This body holds the valve that returns a pump's water when the spray gun shuts. Datum: the crossing of a horizontal and an upright axis.

- Horizontal, one side: screws into a female 3/8 NPT port.
- Other side: outlet fitting, M18 x 1, seats at 31.5 mm, nose to 21.5 mm. Behind it a check seat: 15.5 mm flange from 14 mm, 10.95 mm nose 4.8 mm long.
- Top: piston guide, M18 x 1, seats at 33 mm, 16.45 mm nose to 19.6 mm, with a 9.6 mm lid to 19.2 mm. A sealed 6 mm stem passes down.
- Bottom: fitting, M18 x 1, seats at -19.5 mm, nose to -9.5 mm, then a 15.95 mm bypass seat to -4.5 mm.
- The stem's valve, 11 mm across corners, tops out at 8.4 mm and must stop after 1.5 mm of lift.
- O-rings: 15.5 x 2 mm on each M18 fitting, in a 15.6 mm neck 2.8 mm long under its seating face; 6 x 1.5 mm on the stem, with a 1.2 mm backup ring; 13.5 x 1.5 mm on the bypass seat; 8.5 x 1.5 mm on the check seat's nose.
- Pressure beyond the check seat must reach the piston guide's nose.
- 241 bar, 15 l/min, water.
- 4,000 yearly.

Four arms in one plane suit a hot forging, so I forge it in CW617N brass and bore and thread it. This wastes far less than cutting it from a block.

The upright barrel is 28 mm in diameter and the outlet arm a hexagon of 27 mm, which takes a spanner. Each M18 port opens into an 18.8 mm seat for an O-ring. The outlet's has the thinnest wall, with a hoop stress of about 70 MPa at 241 bar.

An 8 mm throat feeds the valve room, which is 14.5 mm wide and so leaves 1.75 mm round the valve. Its ceiling at 9.9 mm stops the lift. Above it, an 8.4 mm gland takes the stem's O-ring and backup ring.

A slanted 3.5 mm drilling joins the check chamber to the floor under the piston guide. It is reached through the top port and starts 37 degrees off square, so the drill needs a guide bush.

The part in FreeCAD (millimetres):

```python
"""Unloader body."""

import math

import FreeCAD as App
import Part
from FreeCAD import Vector


class Thread:
    def __init__(self, d, pitch):
        self.d = d
        self.pitch = pitch


M18 = Thread(18, 1)
NPT38 = Thread(17, 1.411)
STEM_D = 6
BODY_D = 28
BODY_TOP = 33
BODY_BOTTOM = -19.5
STUB_X = -34.5
BOSS_AF = 27
BOSS_X = 31.5
RING_BORE = 18.8
RING_DEPTH = 2.8
SPIGOT_L = 10
GUIDE_L = 13.4
LEAD_IN, NOSE_BORE, TOP_TAP, BOTTOM_TAP = 0.45, 16.5, 10, 9
BALL_D = 8
BYPASS_LAND = 7
BYPASS_SEAT_D = 16
BYPASS_SEAT_L = 5
VALVE_ROOM = 14.5
BALL_HEX = 11
BALL_LIFT = 1.5
GLAND_D = 8.4
GLAND_DEPTH = 3.4
PILOT = 3.5
CHECK_X = 14
CHECK_SEAT_D = 11
THROAT = 8
FLOOR_Z = BODY_TOP - GUIDE_L - 0.6
SEAT_Z = BODY_BOTTOM + SPIGOT_L + BYPASS_SEAT_L
BALL_Z = SEAT_Z + math.sqrt(BALL_D**2 - BYPASS_LAND**2) / 2
CEILING_Z = BALL_Z + BALL_HEX + BALL_LIFT


def turn(*corners):
    """Revolves the outline through (diameter, z) corners about z."""
    points = [Vector(d / 2, 0, z) for d, z in corners]
    outline = Part.makePolygon(points + points[:1])
    return Part.Face(outline).revolve(Vector(0, 0, 0), Vector(0, 0, 1), 360)


def lead_in(d, at, way):
    """A 30 degree mouth that leads an O-ring into a bore, which runs that way along z."""
    return [(d + 2 * LEAD_IN, at), (d, at + way * LEAD_IN / math.tan(math.radians(30)))]


def core(thread):
    """The stock drill for a thread's core hole."""
    return round(thread.d - thread.pitch, 1)


def edges_within(shape, *limits):
    """The edges that lie wholly inside a box."""
    box = App.BoundBox(*limits)
    return [e for e in shape.Edges if box.isInside(e.BoundBox)]


def unloader_forging():
    body = Part.makeCylinder(BODY_D / 2, BODY_TOP - BODY_BOTTOM, Vector(0, 0, BODY_BOTTOM))
    corner_r = BOSS_AF / 2 / math.cos(math.radians(30))
    corners = [
        Vector(0, corner_r * math.sin(math.radians(a)), corner_r * math.cos(math.radians(a)))
        for a in range(0, 360, 60)
    ]
    flats = Part.Face(Part.makePolygon(corners + corners[:1])).extrude(Vector(BOSS_X, 0, 0))
    flats = flats.makeFillet(2, [e for e in flats.Edges if e.BoundBox.XLength > 1])
    body = body.fuse(flats).removeSplitter()
    body = body.makeFillet(2, edges_within(body, 1, -16, -17, 16, 16, 17))
    stub = Part.makeCylinder(NPT38.d / 2 + 1, -STUB_X, Vector(0, 0, 0), Vector(-1, 0, 0))
    body = body.fuse(stub).removeSplitter()
    return body.makeFillet(1.5, edges_within(body, -16, -11, -11, -1, 11, 11))


def port(face, way, depth):
    """An M18 x 1 port with a seat for the O-ring at its mouth."""
    return [
        (0, face),
        *lead_in(RING_BORE, face, -way),
        (RING_BORE, face - way * RING_DEPTH),
        (M18.d, face - way * RING_DEPTH),
        (M18.d, face - way * depth),
        (core(M18), face - way * depth),
    ]


PILOT_FROM, PILOT_TO = Vector(7.2, 0, FLOOR_Z), Vector(CHECK_X + 2, 0, 7.5)

top_port = turn(
    *port(BODY_TOP, 1, TOP_TAP),
    (core(M18), BODY_TOP - TOP_TAP - 1.5),
    (NOSE_BORE, BODY_TOP - TOP_TAP - 1.5),
    (NOSE_BORE, FLOOR_Z),  # centres the piston guide on the stem's bore
    (GLAND_D, FLOOR_Z),
    (GLAND_D, FLOOR_Z - GLAND_DEPTH),
    (STEM_D + 0.1, FLOOR_Z - GLAND_DEPTH),
    (STEM_D + 0.1, 0),
    (0, 0),
)

bypass_port = turn(
    *port(BODY_BOTTOM, -1, BOTTOM_TAP),
    (core(M18), BODY_BOTTOM + SPIGOT_L),
    *lead_in(BYPASS_SEAT_D, BODY_BOTTOM + SPIGOT_L, 1),
    (BYPASS_SEAT_D, SEAT_Z),
    (VALVE_ROOM, SEAT_Z),
    (VALVE_ROOM, CEILING_Z),
    (0, CEILING_Z),
)

check_port = turn(
    *port(BOSS_X, 1, SPIGOT_L + 1),
    (core(M18), CHECK_X),
    *lead_in(CHECK_SEAT_D, CHECK_X, -1),
    (CHECK_SEAT_D, CHECK_X - 5),
    (THROAT, CHECK_X - 5),
    (THROAT, STUB_X),
    (0, STUB_X),
).rotated(Vector(0, 0, 0), Vector(0, 1, 0), 90)

turning_start = Vector(-BODY_D / 2 - 1, 0, 0)
turning_l = turning_start.x - STUB_X + 3
stub_turning = Part.makeCylinder(25 / 2, turning_l, turning_start, Vector(-1, 0, 0)).cut(
    Part.makeCylinder(NPT38.d / 2, turning_l, turning_start, Vector(-1, 0, 0))
)

# leads line pressure under the piston
pilot_run = PILOT_TO - PILOT_FROM
pilot = Part.makeCylinder(
    PILOT / 2,
    pilot_run.Length + 3,
    PILOT_FROM - pilot_run * (2 / pilot_run.Length),
    pilot_run,
)

body = unloader_forging().cut(stub_turning).removeSplitter()
body = body.makeChamfer(1, [e for e in body.Edges if e.BoundBox.XMax < STUB_X + 0.1])
result = body.cut(top_port).cut(bypass_port).cut(check_port).cut(pilot).removeSplitter()
Part.show(result)
```
